A gripper's link pivots have a little play. We want a spring on one link of each finger that always pushes it open, so that the play lies on one side. It should give at least 80 N mm with the gripper open, and no more than 200 N mm when closed, since the motor works against it. Closing turns the link by 44°.

The spring sits round the pivot. Inside it are sleeves of 5.97 mm diameter, which turn with the link; the link's cheeks at its ends are 16.6 mm apart. It can push against an upright frame wall 6.25 mm from the pivot axis, and against a flat cross-bar of the link whose underside is 5.5 mm from the axis. With the gripper open, the link leans 45° from upright, away from that wall.

It will see 1,000 closings a day, in dry air with some grease. We need 800 a year.

A torsion spring with two straight legs fits round the sleeves and needs no fixings. It is coiled from 1.3 mm stainless spring wire. Fitted, with the gripper open, it has a mean diameter of 7.8 mm and about 10.5 turns.

With its legs, that gives E·d⁴/(64·D·N) = 1.77 N mm a degree. Wound up by 55° at fitting, it pushes with 97 N mm when open, and with 176 N mm after another 44°. The model shows it already wound up by the 55°. It must be coiled with that much less turn, as 10.38 turns on a mean diameter of 7.9 mm; coiled to the model's shape, it would not push at all when open.

Closing winds the coil tighter. The inside shrinks from 6.5 to about 6.4 mm and still clears the sleeves. A pitch of 1.4 mm leaves gaps that take up the added part-turn, and the coil is 16.1 mm long between the cheeks.

Both legs are about 6 mm long. They lean inward by different angles, to lie on the wall and under the cross-bar. Bending stress reaches about 930 MPa at the inside of the coil, so fatigue life has to be tested.

The model, in CadQuery:

```python
"""Link spring, as fitted with the gripper open; free, it has 55° less turn.

The pivot axis is z, and upright lies 19° from -y toward -x.
It ends just past a half turn, so the link's leg leans further in than the frame wall's.
"""

import math
import cadquery as cq

OUTER_ROOT = (20, 110.5)  # x, z
SHORT_SIDE = (-10, 15)  # from an outer pivot to the inner one
INNER_ROOT = (OUTER_ROOT[0] + SHORT_SIDE[0], OUTER_ROOT[1] + SHORT_SIDE[1])
BRIDGE_X = 3.75  # the frame wall, from the gripper's middle
SPRING_WIRE = 1.3
SPRING_R = 3.9
SPRING_PITCH = 1.4
SPRING_LEAN, LINK_LEG_LEAN, LINK_LEG = 19, 32, 6  # both legs lean in from upright: one rests on the frame wall, one across the edge of the link's cross-bar
SPRING_TURNS = 10.5 + (LINK_LEG_LEAN - SPRING_LEAN) / 360
BRIDGE_LEG = (INNER_ROOT[0] - BRIDGE_X - (SPRING_R + SPRING_WIRE / 2) * math.cos(math.radians(SPRING_LEAN))) / math.sin(math.radians(SPRING_LEAN))
SPRING_L = SPRING_TURNS * SPRING_PITCH

coil = cq.Wire.makeHelix(SPRING_PITCH, SPRING_L, SPRING_R)
spring = (
    cq.Workplane("XZ")
    .moveTo(SPRING_R, 0)
    .circle(SPRING_WIRE / 2)
    .sweep(coil, isFrenet=True)
)
ends = spring.faces("%PLANE").sort(lambda f: f.Center().z).vals()
for end, leg in zip(ends, (BRIDGE_LEG, LINK_LEG)):
    spring = spring.union(cq.Solid.extrudeLinear(end, end.normalAt() * leg))

result = spring
```
